The lower ball bearing of a 60,000 rpm pump rotor must sit on rubber, so that vibration is damped, yet a knock may not let the rotor touch its stators. Design the piece between bearing and pump body.

Datum is the flat top of a screwed retainer ring with a 29 mm bore. Above it the body has a 36 mm bore, closed at 14 mm by a flat web with a 14 mm hole. The bearing is 8 x 22 x 7 mm, with its lower face 2.8 mm above datum. It carries about 60 N downward.

Allow 0.1 mm of movement each way endwise and 0.15 mm sideways, then metal must meet metal. Use O-rings of 2 mm cord, squeezed by about a fifth. Oil climbs through the bearing from a cup below and has to get back. A technician pulls bearing and holder out from below together. 2,000 a year.

The stops set the outline. A height of 13.8 mm in the 14 mm space gives 0.1 mm at each end, and 35.7 mm in the 36 mm bore gives 0.15 mm all round.

Rubber sits in three places. A rebate at each end, 1.5 mm high round a 31 mm nose, leaves 1.6 mm for a 2 mm cord. A groove to 32.8 mm diameter round the middle leaves the same 1.6 mm sideways. Each cord is squeezed by 20%.

The bearing presses into a 21.99 mm seat, rests on a 2.7 mm lip and is held by a circlip in a 23 mm groove. The lip's bore is threaded M20 x 1, so a screwed puller draws out holder and bearing together.

Oil that has passed the bearing gathers in a shallow 29 mm well at the top and returns through three 1.8 mm holes outside the seat. Turned 304 stainless steel gives harder stop faces than aluminium and does not rust.

The model, in CadQuery:

```python
"""Bearing holder. z = 0 is its underside, 0.1 mm above the datum, the retainer ring's top.
RETAINER_SEAT (the datum) and MODULE_TOP (the web) are heights from the pump's underside."""

import cadquery as cq

EDGE = 0.4
CORD_GROOVE = 2.7
RETAINER_SEAT = 25
RETAINER_BORE = 29
MODULE_BORE, MODULE_TOP, DAMPER, DAMPER_D = 36, 39, 1.6, 31  # DAMPER: a cord of 2 as squeezed
END_PLAY, SIDE_PLAY = 0.1, 0.15  # the holder moves so far on its dampers, then meets metal before any disc does
HOLDER_H = MODULE_TOP - RETAINER_SEAT - 2 * END_PLAY
REBATE = DAMPER - END_PLAY
HOLDER_LIP, PULLER_THREAD, DRAIN_D, DRAIN_R = 2.7, (20, 1), 1.8, 13.4  # a puller screws into the lip to draw the module
BEARING_OD = 22
BEARING_W = 7
CLIP_T, CLIP_SLOT = 1, 1.1
CLIP_Z = HOLDER_LIP + BEARING_W + CLIP_T - CLIP_SLOT  # the groove's upper flank holds the circlip on the bearing
BEARING_CLIP = (23, 2.5, 4.2, 5.1, 2)


def section(*points):
    """Half the section of a turned piece."""
    return cq.Workplane("XZ").polyline([(d / 2, z) for d, z in points]).close()


outside, root, seat, puller = MODULE_BORE - 2 * SIDE_PLAY, MODULE_BORE - 2 * DAMPER, BEARING_OD - 0.01, PULLER_THREAD[0]
low, high, top = (HOLDER_H - CORD_GROOVE) / 2, (HOLDER_H + CORD_GROOVE) / 2, HOLDER_H - REBATE

holder = section(
    (puller, 0), (DAMPER_D, 0), (DAMPER_D, REBATE), (outside, REBATE), (outside, low), (root, low), (root, high),
    (outside, high), (outside, top), (DAMPER_D, top), (DAMPER_D, HOLDER_H), (RETAINER_BORE, HOLDER_H),
    (RETAINER_BORE, top), (seat + 2 * EDGE, top), (seat, top - EDGE), (seat, HOLDER_LIP), (puller, HOLDER_LIP),
).revolve(360, (0, 0, 0), (0, 1, 0))

clip_groove = cq.Workplane("XY", origin=(0, 0, CLIP_Z)).circle(BEARING_CLIP[0] / 2).extrude(CLIP_SLOT)
# oil drains
drains = cq.Workplane("XY").polarArray(DRAIN_R, 60, 360, 3).circle(DRAIN_D / 2).extrude(HOLDER_H)

result = holder.cut(clip_groove).cut(drains)
```
